Four of these fix a 7 kg switch to a cabinet's flat back panel, one at each corner. We need 40,000 a year.

1. It lies flat on the outside of the switch's side plate, under the nuts of two M6 tie rods. These are 18 mm apart, one behind the other.
2. The panel is 37 mm behind the midpoint between the rods.
3. The M10 panel bolt is level with the rods, 20.5 to 23 mm outboard of the side plate's face. Its washer is 20 mm across.
4. Pulling the switch's handle loads one foot with up to 400 N, away from the panel.
5. The cabinet is dry and indoors. The foot is part of the earth path.

This is an angle between two flat faces, so it is stamped and bent from 2.5 mm DC01 and zinc plated, which keeps it conducting.

The leg takes the two rods in 6.6 mm holes. The flange is 34 mm wide and 33 mm long. The bolt clamps the flange, so the pull bends it most at the edge of the washer, up to 11.75 mm from the leg's middle: at most 400 x 11.75 / (34 x 2.5² / 6) = 133 MPa. That is just below the 140 MPa at which the softest DC01 may yield.

The panel bolts vary by a few millimetres, so the slot is 11 mm wide and open at the outer end. Its closed end is 14.5 mm from the side plate, well clear of the bend. The inside bend radius equals the thickness.

The leg narrows from the flange towards the rods. The part is symmetrical about the bolt's line, so the same piece fits all four corners.

CAD program (FreeCAD, mm):

```python
"""Foot."""

import math

import FreeCAD as App
import Part
from FreeCAD import Vector

SIDES = (-1, 1)
M6_HOLE = 6.6
ROD_Y = 9
ROD_PAIR = [(s * ROD_Y, 0) for s in SIDES]
FOOT_T, FOOT_BEND, FOOT_W, FOOT_L, FOOT_BEND_AT = 2.5, 2.5, 34, 33, 32
FOOT_SLOT, FOOT_SLOT_AT = 11, 20  # open slots for M10 panel bolts
LEG_HALF = [(FOOT_BEND_AT, FOOT_W / 2, 0), (27, FOOT_W / 2, 2), (21, 12.5, 2), (-6, 12.5, 2), (-17, 6, 2)]
FOOT_LEG = LEG_HALF + [(u, -v, r) for u, v, r in reversed(LEG_HALF)]
FLANGE_R = 1.5


def profile(corners):
    """A face from (u, v, radius) corners."""
    points = [Vector(u, v, 0) for u, v, _ in corners]
    edges = []
    ends = []
    for i, (_, _, radius) in enumerate(corners):
        corner = points[i]
        start = end = corner
        if radius:
            back = (points[i - 1] - corner).normalize()
            ahead = (points[(i + 1) % len(points)] - corner).normalize()
            half = back.getAngle(ahead) / 2
            start = corner + back * (radius / math.tan(half))
            end = corner + ahead * (radius / math.tan(half))
            middle = corner + (back + ahead).normalize() * (radius / math.sin(half) - radius)
            edges.append(Part.Arc(start, middle, end).toShape())
        ends.append((start, end))
    for i in range(len(ends)):
        edges.append(Part.makeLine(ends[i - 1][1], ends[i][0]))
    return Part.Face(Part.Wire(Part.sortEdges(edges)[0]))


def flange(width, length, thickness, radius):
    """A square bend that starts at x = 0, with its flange standing up to z = length."""
    y = -width / 2
    outer = radius + thickness
    c = math.sqrt(0.5)
    outer_arc = Part.Arc(
        Vector(0, y, 0), Vector(outer * c, y, outer - outer * c), Vector(outer, y, outer)
    ).toShape()
    upright = Part.makePolygon([
        Vector(outer, y, outer),
        Vector(outer, y, length),
        Vector(radius, y, length),
        Vector(radius, y, outer),
    ])
    inner_arc = Part.Arc(
        Vector(radius, y, outer), Vector(radius * c, y, outer - radius * c), Vector(0, y, thickness)
    ).toShape()
    start = Part.makeLine(Vector(0, y, thickness), Vector(0, y, 0))
    section = Part.Wire([outer_arc] + upright.Edges + [inner_arc, start])
    bent = Part.Face(section).extrude(Vector(0, width, 0))
    corners = [
        e for e in bent.Edges
        if abs(e.CenterOfMass.z - length) < 1e-3 and abs(abs(e.CenterOfMass.y) - width / 2) < 1e-3
    ]
    return bent.makeFillet(FLANGE_R, corners)


foot = profile(FOOT_LEG).extrude(Vector(0, 0, FOOT_T))
for x, y in ROD_PAIR:
    foot = foot.cut(Part.makeCylinder(M6_HOLE / 2, FOOT_T + 2, Vector(x, y, -1)))
foot = foot.fuse(flange(FOOT_W, FOOT_L, FOOT_T, FOOT_BEND).translated(Vector(FOOT_BEND_AT, 0, 0)))
foot = foot.removeSplitter()

slot_r = FOOT_SLOT / 2
slot_top = FOOT_L + 1
slot_end = Part.Arc(
    Vector(FOOT_BEND_AT, -slot_r, FOOT_SLOT_AT),
    Vector(FOOT_BEND_AT, 0, FOOT_SLOT_AT - slot_r),
    Vector(FOOT_BEND_AT, slot_r, FOOT_SLOT_AT),
).toShape()
slot_sides = Part.makePolygon([
    Vector(FOOT_BEND_AT, slot_r, FOOT_SLOT_AT),
    Vector(FOOT_BEND_AT, slot_r, slot_top),
    Vector(FOOT_BEND_AT, -slot_r, slot_top),
    Vector(FOOT_BEND_AT, -slot_r, FOOT_SLOT_AT),
])
slot = Part.Face(Part.Wire([slot_end] + slot_sides.Edges))
foot = foot.cut(slot.extrude(Vector(FOOT_BEND + FOOT_T + 1, 0, 0)))

result = foot
Part.show(result)
```
